A brush arm carries a roller brush 307.5 mm from its pivot, and this part is the middle layer of the arm, between two 4 mm covers screwed to it. In half the arms it houses a roller chain, 7 mm high and 8.6 mm over its pins, on two wheels of 26.8 mm pitch radius centred on pivot and brush axis; a sprung lever under it needs room down to 47 mm below the centre line at 120 to 165 mm from the pivot, and 40 mm at 235 mm; its 8 mm spring stands at 155 mm, 50 mm below the line. With x from the pivot toward the brush and y up, tubes pass at (-30, 52) of 25 mm, (244, 94) of 18 mm and (367, 105) of 20 mm, and M5 bolts at (193, 43) and (212, -56). These bolts hold the ribs of a hood over the brush, and the arm's upper edge follows the hood's inside, with corners at (231, 115), (312, 140) and (376, 134). Three M5 screws hold the pivot's flange to this part, 72 mm from the pivot at 60, 180 and 300 degrees from x. Six M4 screws of the brush's bearing pass 42 mm from the brush axis, at 20, 60 and 100 degrees to either side of x. M6 clamp screws pass at (-30, -52) and, in a 12 mm bush between the chain's strands, at (60, 0). Jolts bend the arm with 68 Nm, spray must stay out of the chain, and 600 are made a year.

The chain sets the thickness: 8.6 mm over the pins in a 10 mm plate leaves 0.7 mm to each cover. Its room is a slot 67 mm wide cut right through, which gives the chain 3 mm at its sides, with a bay for the lever and a small pocket for its spring. Because the room goes through, a laser cuts it with the outline, and no plate has to be pocketed.

Below the chain a bolt hole leaves 13 mm of width. The strips above and below it are some 110 mm apart, so 68 Nm pulls there with 620 N, or 5 MPa; the covers take the shear.

Against spray, a groove 2.5 mm wide and 1.6 mm deep runs round the room on both faces. A 2 mm cord in it is squeezed by 20%. Tube holes are 0.3 mm over size. The covers' M4 screws go into threads through the full 10 mm of 7075-T6, and two pressed dowels line the layers up.

The model, in build123d:

```python
"""Arm core. The origin is the pivot, but x is level here: the arm slopes down to the brush by 17.4 degrees (ARM_ANGLE).
Hood, ribs' bolts, stay and spray pipe are given from the brush axis, also level and upright."""

import math
from collections import namedtuple
from functools import cache
from build123d import *

def polar(radius, angle, start=(0, 0)):
    return (start[0] + radius * math.cos(math.radians(angle)), start[1] + radius * math.sin(math.radians(angle)))


def ring(radius, count, first=0):
    return [polar(radius, first + 360 * k / count) for k in range(count)]


Drilled = namedtuple("Drilled", "at along d depth tapped sink pitch reamed", defaults=(0, 0, 0, 0))
UP, DOWN = (0, 0, 1), (0, 0, -1)
PITCH = {3: 0.5, 4: 0.7, 5: 0.8, 6: 1, 8: 1.25, 10: 1.5, 12: 1.75, 16: 2}
CLEAR = {3: 3.4, 4: 4.5, 5: 5.5, 6: 6.6, 8: 9, 10: 11, 12: 12.5}
SNUG = 0.02
POST_R = 60
POST_ANGLE = 60
CORD_GROOVE_W = 2.5
CORD_GROOVE_DEPTH = 1.6
PIVOT_Z = 182
BRUSH_R = 90
CHAIN_PITCH = 8
CHAIN_LINKS = 98
CHAIN_SPARE = 1
SPROCKET_TEETH = 21
ARM_L = ((CHAIN_LINKS - SPROCKET_TEETH) * CHAIN_PITCH - CHAIN_SPARE) / 2
ARM_ANGLE = -math.degrees(math.asin((PIVOT_Z - BRUSH_R) / ARM_L))
TIP = polar(ARM_L, ARM_ANGLE)
ROOT_R = 80
TIP_R = 55
CORE_T = 10
CHAIN_ROOM, ARM_SEAL_W = 67, 73
ARM_POSTS = [polar(POST_R, ARM_ANGLE), polar(POST_R, ARM_ANGLE - 2 * POST_ANGLE)]
CROSS_ANGLE = ARM_ANGLE + 2 * POST_ANGLE
CROSS_D = 25
TUBE_PLAY = 0.3
CROSS_AT = polar(POST_R, CROSS_ANGLE)
RIM_SCREW_R = 72
FLANGE_SCREWS = ring(RIM_SCREW_R, 3, ARM_ANGLE + 60)
DOWELS = [(8, -58), (8, 58)]
DOWEL_D = 4
HUB_SCREW_R = 42
HUB_SCREW_ANGLES = range(-100, 101, 40)
COVER_SCREWS = {1: [(-48, 22), (85, 56), (85, -56), (170, 54), (230, -54), (330, 118)],
                -1: [(-48, -22), (105, 56), (105, -56), (150, 54), (195, -57), (310, 118)]}  # along and across the arm
SPRING_AT = (155, -50)
SPRING_L = 15.5
SPRING_SEAT = 11.4
LEVER_ROOM = [(117, -25), (117, -47.5), (166, -47.5), (239, -42), (239, -25)]
SEAL_BULGE = [(104, -25), (115, -53.5), (168, -53.5), (243, -45), (258, -25)]
HOOD_START = (-113, -36)
FACETS = [(65, 96), (66, 77), (77, 31), (85, 0), (65, -23), (24, -84)]
HOOD = [HOOD_START]
for facet in FACETS:
    HOOD.append(polar(*facet, HOOD[-1]))
RIB_NOSE = 46
RIB_BOLTS = [(-97, 75), (-107.5, -25)]  # through both ribs and the arm, outside the chain room's seal
STAY_AT = (-32, 109)
STAY_D = 18
SPRAY_AT = (88, 82)
SPRAY_D = 20


def tap_drill(hole):
    if hole.reamed:
        return round(4 * hole.d - 1) / 4
    return round((hole.d - (hole.pitch or PITCH[hole.d])) * 20) / 20 if hole.tapped else hole.d


def through(at, along, size, wall, pitch=0):
    """A hole that is tapped right through a wall."""
    past = 2 * (pitch or PITCH[size])
    return Drilled(at, along, size, wall + 2 * past, wall + past, 0, pitch)


def reamed(at, along, d, depth):
    """A reamed hole, drilled a millimetre deeper."""
    return Drilled(at, along, d, depth + 1, reamed=depth)


def drill(holes):
    """Cuts drilled, tapped and countersunk holes into the part being built."""
    cutters = []
    for hole in holes:
        r, major = tap_drill(hole) / 2, hole.d / 2
        mouth = [(hole.sink / 2, 0), (major, hole.sink / 2 - major)] if hole.sink else [(major, 0)]
        sized = hole.tapped or hole.reamed
        thread = [(major, sized), (r, sized)] if sized else []
        points = [(0, 0), *mouth, *thread, (r, hole.depth), (0, hole.depth + r / math.tan(math.radians(59)))]
        section = Face(Wire.make_polygon([(x, 0, z) for x, z in points]))
        cutters.append(Plane(hole.at, z_dir=hole.along) * Solid.revolve(section, 360, Axis.Z))
    add(cutters, mode=Mode.SUBTRACT)


def pierce(points, d):
    """Round holes in the sketch being built."""
    with Locations(*points):
        Circle(d / 2, mode=Mode.SUBTRACT)


def on_arm(along, across):
    return polar(across, ARM_ANGLE + 90, polar(along, ARM_ANGLE))


def from_tip(point):
    return (TIP[0] + point[0], TIP[1] + point[1])


def on_facet(k, run, out=0):
    heading = FACETS[k][1]
    return polar(out, heading + 90, polar(run, heading, HOOD[k]))


def dowel_holes(z, along, fit, wall, places=DOWELS):
    return [reamed((*on_arm(*at), z), along, DOWEL_D + fit, wall + 1) for at in places]


def cover_screws(side):
    return [on_arm(*at) for at in COVER_SCREWS[side]]


HUB_SCREWS = [polar(HUB_SCREW_R, angle) for angle in HUB_SCREW_ANGLES]
TIP_SCREWS = [on_arm(ARM_L + x, y) for x, y in HUB_SCREWS]
ARM_BORES = [(CROSS_AT, CROSS_D + TUBE_PLAY), (from_tip(STAY_AT), STAY_D + TUBE_PLAY), (from_tip(SPRAY_AT), SPRAY_D + TUBE_PLAY)]


@cache
def arm_outline():
    shoulder = from_tip(on_facet(2, 25))
    upper = math.degrees(math.atan2(shoulder[1], shoulder[0]) + math.acos(ROOT_R / math.hypot(*shoulder)))
    lower = ARM_ANGLE - math.degrees(math.acos((ROOT_R - TIP_R) / ARM_L))
    nose = on_facet(5, RIB_NOSE)
    chin = math.degrees(math.atan2(nose[1], nose[0]) - math.acos(TIP_R / math.hypot(*nose)))
    with BuildSketch() as flat:
        with BuildLine():
            FilletPolyline(polar(TIP_R, chin, TIP), from_tip(nose), *map(from_tip, HOOD[5:2:-1]), shoulder, polar(ROOT_R, upper), radius=8)
            CenterArc((0, 0), ROOT_R, upper, 360 + lower - upper)
            Line(polar(ROOT_R, lower), polar(TIP_R, lower, TIP))
            CenterArc(TIP, TIP_R, lower, chin - lower)
        make_face()
    return flat.sketch


ARM_BOLTS = [(from_tip(at), CLEAR[5]) for at in RIB_BOLTS] + [(at, CLEAR[4]) for at in TIP_SCREWS] + [(ARM_POSTS[1], CLEAR[6])]


def arm_sketch(holes):
    with BuildSketch() as flat:
        add(arm_outline())
        for at, d in holes:
            pierce([at], d)
    return flat.sketch


CORE_M4 = [at for side in (1, -1) for at in cover_screws(side)]
CORE_HOLES = ([through((*at, CORE_T), DOWN, size, CORE_T) for size, places in ((4, CORE_M4), (5, FLANGE_SCREWS)) for at in places]
              + [Drilled((*at, CORE_T), DOWN, d, CORE_T + 1) for at, d in ARM_BOLTS] + dowel_holes(CORE_T, DOWN, -SNUG, CORE_T))


def chain_room(width, bay, radius):
    """A slot round the chain with a bay for its tensioner, along x."""
    with BuildSketch() as room:
        with Locations((ARM_L / 2, 0)):
            SlotCenterToCenter(ARM_L, width)
        Polygon(*bay, align=None)
        fillet([v for v in room.vertices() if 1 < v.X < ARM_L - 1], radius)
    return room.sketch


def core_sketch():
    with BuildSketch() as room:
        add(chain_room(CHAIN_ROOM, LEVER_ROOM, 3))
        with Locations(SPRING_AT):
            RectangleRounded(SPRING_SEAT, SPRING_L, 1.6, align=(Align.CENTER, Align.MIN))
    with BuildSketch() as flat:
        add(arm_sketch(ARM_BORES))
        add(room.sketch, rotation=ARM_ANGLE, mode=Mode.SUBTRACT)
    return flat.sketch


def arm_seal_line():
    """The middle of the O-ring round the chain room."""
    return chain_room(ARM_SEAL_W, SEAL_BULGE, 8).wire().rotate(Axis.Z, ARM_ANGLE)


outer, inner = (arm_seal_line().offset_2d(side * CORD_GROOVE_W / 2) for side in (1, -1))
groove = Face(outer, [inner])
with BuildPart() as core:
    extrude(core_sketch(), CORE_T, dir=UP)
    for z in (0, CORE_T - CORD_GROOVE_DEPTH):
        extrude(Pos(0, 0, z) * groove, CORD_GROOVE_DEPTH, dir=UP, mode=Mode.SUBTRACT)
    drill(CORE_HOLES)

result = core.part
```
